Operators open a vacuum pump's filter cover every 40 to 200 running hours, with bare or gloved hands and no tools. Four of these hand nuts hold the cover.

At each one, a fixed M6 stud stands 10 mm out of the cover's front face. Round the stud is a recess, 14.6 mm across and 1.6 mm deep. It holds a rubber washer of 14 x 6.2 x 2 mm, which must be pressed down level with the face: two of the studs pass through the vacuum room, and the washer seals them. The vacuum itself pulls the cover shut, so the nut only has to seat the cover and squeeze the rubber.

The air is dusty, at 5 to 40 °C, and the cover gets warm. The thread must outlast thousands of openings. At 3,000 pumps a year we need 12,000.

12,000 a year suits a mould. Glass-filled nylon is stiff and bears warmth, but a nylon thread would wear, so a brass M6 insert, 10 mm long, is melted into the hub.

The hub is 14 mm across, the same as the washer, and presses on all of it. The outer skirt ends 2 mm higher, so it can't touch the cover before the washer is squeezed.

For grip the knob is 32 mm across and 16 mm high, with 16 shallow flutes and a 3 mm radius round the top. The flutes run up into that radius and widen on the way, so they draw from the mould.

The knob is hollow between hub and skirt. That keeps the walls at about 2 to 3 mm, which cool evenly and don't sink. The insert's hole is 12.5 mm deep, 2.5 mm more than the stud can reach, and tapers to guide the insert.

CAD program (CadQuery, mm):

```python
"""Knob."""

from math import radians, tan
import cadquery as cq

WASHER_D = 14
KNOB_D, KNOB_H = 32, 16
INSERT_HOLE = {5: 6.4, 6: 8}
INSERT_DRAFT = 0.6
KNOB_WALL = 2.5


def slope(angle):
    return tan(radians(angle))


def blend(part, z, r=3):
    """Rounds the inside corners at height z."""
    return part.edges("%CIRCLE").filter(lambda edge: abs(edge.Center().z - z) < 0.01).fillet(r)


def turned(*profile):
    """A half section (radius, z), revolved about Z."""
    return cq.Workplane("XZ").polyline(profile).close().revolve(360, (0, 0, 0), (0, 1, 0))


hub, hole, depth = WASHER_D / 2, INSERT_HOLE[6] / 2, KNOB_H - 3.5
knob = turned((0, KNOB_H - 0.6), (8, KNOB_H - 0.6), (8.6, KNOB_H), (KNOB_D / 2 - 0.4, KNOB_H), (KNOB_D / 2, 2), (KNOB_D / 2 - KNOB_WALL, 2),
              (KNOB_D / 2 - KNOB_WALL - 0.5, KNOB_H - 3), (hub + 0.3, KNOB_H - 3), (hub, 0), (hole, 0), (hole - depth * slope(INSERT_DRAFT), depth), (0, depth))
knob = knob.faces(">Z").edges(cq.selectors.RadiusNthSelector(-1)).fillet(3)
for z in (KNOB_H - 3, depth):
    knob = blend(knob, z, 0.5)

# grip
flute = cq.Solid.makeCone(2.6, 3.1, KNOB_H)
grip = cq.Workplane("XY").polarArray(KNOB_D / 2 + 2.3, 180 / 16, 360, 16).eachpoint(lambda loc: flute.moved(loc))

result = knob.cut(grip)
```
